Fingers alone tighten this nut, with up to 0.5 N m, to clamp the door of a porthole-style wall mirror with about 420 N. It runs on an M6 × 1 bolt that ends 22 mm above the nut's seat when tight, and it seats on a flat brass fork with an 8 mm slot round the bolt, held up by lugs 13 mm apart; it may stand up to 35 mm above that seat. It is the piece that people see and touch most, in the style of ship's fittings, and 3,000 are needed each year for dry indoor use.

A loop gives the fingers leverage and suits a ship's fitting. It is lost-wax cast in brass CC754S, because the open shape would waste metal and time if milled. The foot is faced, the hole tapped, and the nut tumbled and nickel plated.

The loop is 26.5 mm wide, so 0.5 N m takes about 19 N at each side. It is also 26.5 mm tall, inside the 35 mm allowed. Its bar is 3 mm deep and 4 mm thick, with edges rounded to 1 mm for the fingers. The window's top is 23.5 mm above the seat, 1.5 mm clear of the bolt's end.

The boss gives 7.5 mm of thread, more than one bolt diameter. Its 12.5 mm foot bears on 2.25 mm of fork at each side of the slot.

The model, in CadQuery:

```python
"""Loop nut."""

import cadquery as cq

ROOT_R = 1.5
BOLT_D = 6
NUT_FOOT_D, NUT_BOSS_D, NUT_BOSS_H = 12.5, 14, 7.5
LOOP_FOOT_W, LOOP_W, LOOP_H, LOOP_ARCH, LOOP_T, LOOP_BAR, LOOP_EDGE_R = 12, 26.5, 26.5, 1, 4, 3, 1


def outline():
    return (
        cq.Workplane("XZ")
        .moveTo(-LOOP_W / 2, LOOP_H - LOOP_ARCH)
        .lineTo(-LOOP_FOOT_W / 2, 0)
        .lineTo(LOOP_FOOT_W / 2, 0)
        .lineTo(LOOP_W / 2, LOOP_H - LOOP_ARCH)
        .threePointArc((0, LOOP_H), (-LOOP_W / 2, LOOP_H - LOOP_ARCH))
        .close()
    )


def nut_body():
    """Origin on the bearing face, loop in the XZ plane."""
    above_boss = (
        cq.Workplane("XY", origin=(0, 0, NUT_BOSS_H - LOOP_EDGE_R))
        .box(2 * LOOP_W, 2 * LOOP_T, LOOP_H, centered=(True, True, False))
    )
    window = (
        outline()
        .offset2D(-LOOP_BAR)
        .extrude(LOOP_T, both=True)
        .intersect(above_boss)
        .edges("|Y")
        .fillet(ROOT_R)
    )
    nut = (
        cq.Workplane("XZ")
        .polyline([(0, 0), (NUT_FOOT_D / 2, 0), (NUT_BOSS_D / 2, NUT_BOSS_H), (0, NUT_BOSS_H)])
        .close()
        .revolve(360, (0, 0), (0, 1))
        .edges(">Z")
        .fillet(LOOP_EDGE_R)
    )
    loop = (
        outline()
        .extrude(LOOP_T / 2, both=True)
        .cut(window)
        .faces("|Y")
        .edges("not <Z")
        .fillet(LOOP_EDGE_R)
    )
    return nut.union(loop)


bore = cq.Workplane("XY").circle(BOLT_D / 2).extrude(NUT_BOSS_H)  # M6
nut = nut_body().cut(bore)

result = nut
```
